In each large leg joint the bearing's outer ring lies deep in a bore, and something has to hold it there. That is this part.

Measured along the axis from the inner link's face, the outer ring ends at 17 mm. The reducer's fixed toothed ring is screwed against a housing face at 41 mm. The housing bore between them is 90 mm. Inside it the reducer's thin cup turns, 81 mm across over this length.

When the toothed ring is screwed down, the bearing must be clamped without play, although its width varies by a few hundredths. The screws can supply about 80 kN. The part doesn't turn, and lives in grease. It must slide in and out by hand for service. Six a year.

A plain tube does this, pressed endwise between toothed ring and bearing. The room is a 90 mm bore outside and an 81 mm cup inside. I take 89.9 mm outside, so that it slides in by hand, and 84 mm inside, which leaves the cup 1.5 mm all round. The wall is then just under 3 mm.

Its length is 24.02 mm against a space of 24. Each sleeve is faced to 0.02 mm more than the space measured in its own joint, from the seated bearing to the housing face, and the 0.02 mm left over becomes the clamp. Squeezed fully flat, that is 70,000 × 0.02 / 24 = 58 MPa in the wall, or about 47 kN. The screws can close it, and 6061-T6 stays far below yield. Measuring the bearing alone won't do: a bore 0.02 mm too deep would leave no clamp, and one as much too shallow would ask 94 kN of the screws.

Both ends are turned, and all edges carry 0.3 mm chamfers.

The model, in FreeCAD:

```python
"""Large clamp sleeve."""

import FreeCAD as App
import Part
from FreeCAD import Vector

ring_from = 41
bearing = (60, 90, 13)
sleeve = 84
SHOULDER = 4
NIP = 0.02


def ring(d, bore, z0, z1, edge=0.3):
    base = Vector(0, 0, z0)
    part = Part.makeCylinder(d / 2, z1 - z0, base).cut(Part.makeCylinder(bore / 2, z1 - z0, base))
    return part.makeChamfer(edge, [e for e in part.Edges if isinstance(e.Curve, Part.Circle)])


def make_large_clamp_sleeve():
    return ring(bearing[1] - 0.1, sleeve, SHOULDER + bearing[2] - NIP, ring_from)


result = make_large_clamp_sleeve()
Part.show(result)
```
